- Job: an upright in the welded frame of a small driverless carrier. It holds the deck's rail above the floor plate.
- Datum: the centre of its foot, on the floor plate. The plate has a 6.6 mm air hole there.
- Above: the rail's underside, at 298 mm. The rail is 20 mm wide, with edges rounded to 3 mm, so the middle 14 mm is flat.
- Welded to its sides, on flat faces 10 mm from the centreline: on all six of a vehicle, a small shelf tab, from 125 to 130 mm up; on four, a battery bay's wall, from 95 to 132 mm up; on the front two, a caster's seat, from 0 to 71 mm up.
- Room: a drive wheel turns past one side, 13 mm from the centreline.
- Load: at worst the whole payload, set down hard on this one upright, 1,472 N downward.
- Dry indoor use.
- 1,200 a year.

The faces must be flat, 10 mm from the centreline, and weldable. Square steel tube, 20 × 20 × 2, gives all four as delivered, and leaves 3 mm to the wheel.

Strength doesn't decide the section. The tube has 137 mm² of steel, so 1,472 N makes 11 MPa. It would yield only at about 32 kN, and that comes well before buckling over 298 mm. The 2 mm wall is there to take weld fillets from the 3 mm bay and the tab.

The post is one square saw cut at each end, 298 mm apart, with no holes of its own. At the top, two of its walls meet the rail's rounded edges, and the weld fills the groove there. Its open bore stands over the plate's air hole, so the tube isn't sealed when both ends are welded. S235 welds without preheating, and powder coating after welding is enough indoors.

CAD program (build123d, mm):

```python
"""Post."""

from build123d import *

HEIGHT = 360
LID_T = 8
LID_Z = HEIGHT - LID_T
BASE_TOP = 34
TUBE, TUBE_WALL, TUBE_R = 20, 2, 3
RAIL_Z = LID_Z - TUBE
POST_L = RAIL_Z - BASE_TOP


def tube_section():
    with BuildSketch() as section:
        RectangleRounded(TUBE, TUBE, TUBE_R)
        RectangleRounded(TUBE - 2 * TUBE_WALL, TUBE - 2 * TUBE_WALL, TUBE_R - TUBE_WALL, mode=Mode.SUBTRACT)
    return section.sketch


with BuildPart() as post:
    extrude(tube_section(), amount=POST_L)

result = post.part
```
